Forty times a year, a frameless motor has to be hung centrally under a grinder's chuck spindle, and this part holds its stator: Ø139.96 x 40 mm, with 1 mm of air to the rotor and a peak torque of 27 N m. Zero is the spindle housing's lower face, which has a Ø150 recess 3 mm deep and four M6 threads on Ø164, the first at 22.5°; a bearing bush of just under Ø140 stands in the middle of the recess and ends 1 mm above zero; a closing plate lies 42 mm below it, and its screws pass through to those threads. The stator rests on that plate and its lead comes out at 90°, 10 mm above the plate, while hoses run past outside Ø195 in a dry space.

The air gap is only 1 mm, so bore and centring spigot must share one axis. I turn the can from 6061 aluminium tube and cut both in one chucking. Aluminium also leads the stator's heat outward.

The spigot is Ø149.94 and 2.5 mm high. It has 0.06 mm of play in the recess and doesn't bottom, so the can seats on its shoulder. The Ø140 bore leaves 0.04 mm for a bonded joint. At 27 N m the bond carries about 0.02 MPa, so the stator needs no key. The bore's lower mouth is chamfered to lead the stator in; the upper one widens to Ø142, so that the spigot clears the bearing bush.

With Ø180 outside, the wall is 20 mm thick and takes four Ø6.6 through holes, so one set of long screws clamps plate, can and housing. A notch 12 mm wide and 16 mm high is open at the lower edge, and the lead slips in without being threaded. The can is anodised, with its fits masked.

CAD program (CadQuery, mm):

```python
"""Stator can. Its spigot centres the stator under the work housing; the stator's lead slips into the notch.

Here z = 0 is the can's lower edge, on the closing plate; the housing's lower face, the brief's zero, is at z = 42."""

import cadquery as cq

CLEAR = {3: 3.4, 4: 4.5, 5: 5.5, 6: 6.6, 8: 9, 10: 11, 12: 13.5, 16: 17.5}
WORK_BODY_D = 180
SPIGOT_PLAY = 0.03
TORQUE_MOTOR = dict(stator=140, stator_h=40, bore=102, rotor=100, rotor_h=40, lead=10)  # frameless; its rotor is bolted to the work shaft
CAN_H = TORQUE_MOTOR["stator_h"] + 2
CAN_SPIGOT = 150
CAN_SPIGOT_H = 2.5
CAN_NOTCH_W, CAN_NOTCH_H, CAN_NOTCH_R = 12, TORQUE_MOTOR["lead"] + 6, 5
MOTOR_PLATE_SCREWS = dict(radius=164 / 2, startAngle=22.5, angle=360, count=4)


def turned(profile):
    """A closed profile of (diameter, z), turned about z."""
    return (
        cq.Workplane("XZ")
        .polyline([(d / 2, z) for d, z in profile])
        .close()
        .revolve(360, (0, 0, 0), (0, 1, 0))
    )


bore, spigot, top = TORQUE_MOTOR["stator"], CAN_SPIGOT - 2 * SPIGOT_PLAY, CAN_H + CAN_SPIGOT_H

notch = (
    cq.Workplane("XZ", origin=(0, WORK_BODY_D / 2, 0))
    .rect(CAN_NOTCH_W, 2 * CAN_NOTCH_H)
    .extrude(22)
    .edges("|Y")
    .fillet(CAN_NOTCH_R)
)
screws = (
    cq.Workplane("XY")
    .polarArray(**MOTOR_PLATE_SCREWS)
    .circle(CLEAR[6] / 2)
    .extrude(CAN_H)
)

can = (
    turned([(bore + 2, 0), (WORK_BODY_D, 0), (WORK_BODY_D, CAN_H), (spigot, CAN_H), (spigot, top - 0.5), (spigot - 1, top), (bore + 2, top), (bore, CAN_H), (bore, 1)])
    .cut(notch)
    .cut(screws)
)

result = can
```
